On a robot's deck there is a small clamping fixture: two fixed jaws, 20 mm high, on a 12 mm aluminium plate, with a 2 mm gap between them for a thin strip. Design the fixed stop for the strip's front end.

Datum: the middle of the gap, at the jaws' front faces, on the plate's top. The stop's face must cover the gap's full height, 12 mm in front of the datum. The operator may push the strip against it with 50 N.

Directly in front of the jaws the plate is only 62 mm deep and must stay clear of screws. From 49 mm to the right of the datum, where it reaches 148 mm forward, you may fix to it; the plate ends 173 mm to the right. Locating pins of 6 mm stand in through holes of the plate and end level with its top; 22 mm in front of the datum there is one 45 mm and one 119 mm to the right. A spring clamp stands there too, from 10 mm behind the datum backward. One a machine, 40 a year.

Since the screws can't go where the stop is needed, the piece is a body off to the right with a finger that reaches in front of the gap. The body is 122 x 62 mm and ends 14 mm short of the spring clamp. The finger is 25 mm wide and ends 4 mm past the gap's middle. Both are 20 mm high, like the jaws, so the whole strip edge is covered.

It is milled from 6061 aluminium in one piece. At the finger's root, 49 mm from the push, the stress is 50 x 49 / (20 x 25² / 6) = 1.2 MPa. The inner corners there have a 6 mm radius, which an ordinary cutter leaves.

Two M4 threads from below, 76 and 146 mm right of the gap, keep the top smooth. The push loads the nearer screw with 50 x 146 / 70 = 104 N, which its clamping force takes easily.

As drawn, the flat underside has no clearance over the two locating pins that it covers, so a pin that stands slightly proud would lift the plate. Before the bar is made, its underside must get two recesses, 8 mm across and 1 mm deep, 45 and 119 mm right of the datum and 22 mm in front of it.

CAD program (CadQuery, mm):

```python
"""Station bar, the way up that it sits. The origin is the plate's right front corner at its underside: 173 mm to the right of the brief's datum, 148 mm in front of it and 12 mm below. x runs to the right and y to the back."""

import cadquery as cq

PITCH = {4: 0.7}  # of threads
BONDED_SEAL = (4.9, 8.6, 1)
BASE_Z = (26, 114)
SHEET = 1.5
DECK_T = 3
DECK_SPACER = 10
DECK_GAP = DECK_SPACER + BONDED_SEAL[2]
DECK_Z = BASE_Z[1] + SHEET + DECK_GAP + DECK_T
SLAB = 12  # plates that sit over the pins
STATION_X = (-345, -108)
STATION_Y = (14, 390)
STATION_Z = DECK_Z + SLAB
BAR_X, BAR_Y, BAR_TONGUE, JAW_H = (-232, -110), (96, 158), ((-285, -232), (125, 150)), 20
BAR_SCREWS = [(-205, 120), (-135, 120)]
STATION_AT = cq.Vector(STATION_X[1], STATION_Y[0], DECK_Z)


def profile(z, height, corners):
    """An outline extruded upward; a corner's third number is its radius."""
    body = cq.Workplane("XY", origin=(0, 0, z)).polyline([c[:2] for c in corners]).close().extrude(height)
    for x, y, r in corners:
        body = body.edges(cq.selectors.NearestToPointSelector((x, y, z + height / 2))).fillet(r)
    return body


def blind_threads(points, z, m, depth):
    """Threaded holes that go up from the underside at z."""
    underside = cq.Workplane("XY", origin=(0, 0, z)).pushPoints(points)
    thread = underside.circle(m / 2).extrude(depth)
    drill = underside.circle(round(m - PITCH[m], 1) / 2).extrude(depth + 3 * PITCH[m])
    return thread.union(drill)


(left, right), (front, back), ((tip, _), (near, far)) = BAR_X, BAR_Y, BAR_TONGUE
bar = profile(
    STATION_Z,
    JAW_H,
    [(left, front, 2), (right, front, 2), (right, back, 2), (left, back, 1), (left, far, 6), (tip, far, 2), (tip, near, 2), (left, near, 6)],
)
bar = bar.cut(blind_threads(BAR_SCREWS, STATION_Z, 4, 10))

result = bar.translate(STATION_AT * -1)
```
